A pipe robot's 2.5 kg battery, 70 x 220 mm, stands in an open channel between two side rails, and this piece carries it from below and comes off together with it. From the chassis centre, x across and y rearward, the rails' inner edges are at x ±39, with M5 threads reached through their undersides at x ±53, y ±70 and ±180. Two straps, 20 mm wide and 1.5 mm thick, pass round battery and floor at y ±45. Two end stops are held by M4 screws from above at x ±15, y ±126, and a fuse holder by one at x −8, y 166. Other plates limit it to y ±216, and drain holes in the rails to x ±96. It hangs low over wet, stony ground; ten a year.

The load is small: 25 N hung between screws 106 mm apart gives at most 25 x 106 / 4 = 663 N mm, about 8 MPa over the battery's length in 1.52 mm sheet. So a flat laser-cut plate of 5052 aluminium is enough, with no bends to take ground clearance.

It is 126 mm wide, which puts 10 mm of sheet outside the M5 screw centres, and runs from y −200 to 214, inside the neighbouring plates. Eight 5.5 mm holes match the rails.

Sheet this thin holds no useful thread, so the stops and the fuse get 5.4 mm holes for pressed-in M4 nuts. Four slots, 3 x 23 mm, let the straps pass close beside the battery and under the plate. They end at x 37.3, short of the rails' edges, so the straps aren't pinched.

The part in CadQuery (millimetres):

```python
"""Floor. Closes the channel and carries the battery."""

import cadquery as cq

LIGHT = 1.52
CLEAR = {2: 2.4, 2.5: 2.9, 3: 3.4, 4: 4.5, 5: 5.5, 6: 6.6, 8: 9}  # clearance holes
CLINCH = {3: (4.2, 6.3, 1.5), 4: (5.4, 7.9, 2), 5: (6.4, 8.7, 2)}  # shank, body, height
INNER_X = 53
FLOOR_YS = (-180, -70, 70, 180)
FLOOR_HALF, FLOOR_FRONT, FLOOR_BACK = 63, -200, 214
BATTERY = (70, 220, 86)
STOP_HOLE = (15, 16)
STRAP_YS, STRAP_W, STRAP_T = (-45, 45), 20, 1.5
FUSE_Y = 166
FUSE_HOLE = -8


def mirrored(points):
    return [(side * x, y) for side in (1, -1) for x, y in points]


FLOOR_HOLES = mirrored([(INNER_X, y) for y in FLOOR_YS])
STOP_HOLES = [(i * STOP_HOLE[0], j * (BATTERY[1] / 2 + STOP_HOLE[1])) for j in (-1, 1) for i in (-1, 1)]

strap_slots = (
    cq.Workplane("XY")
    .pushPoints(mirrored([((BATTERY[0] + STRAP_T) / 2, y) for y in STRAP_YS]))
    .rect(3, STRAP_W + 3)
    .extrude(LIGHT)
    .edges("|Z")
    .fillet(1)
)

floor = (
    cq.Workplane("XY")
    .center(0, (FLOOR_FRONT + FLOOR_BACK) / 2)
    .rect(2 * FLOOR_HALF, FLOOR_BACK - FLOOR_FRONT)
    .extrude(LIGHT)
    .edges("|Z")
    .fillet(6)
    .cut(cq.Workplane("XY").pushPoints(FLOOR_HOLES).circle(CLEAR[5] / 2).extrude(LIGHT))
    .cut(
        cq.Workplane("XY")
        .pushPoints([*STOP_HOLES, (FUSE_HOLE, FUSE_Y)])
        .circle(CLINCH[4][0] / 2)
        .extrude(LIGHT)
    )
    .cut(strap_slots)
)

result = floor
```
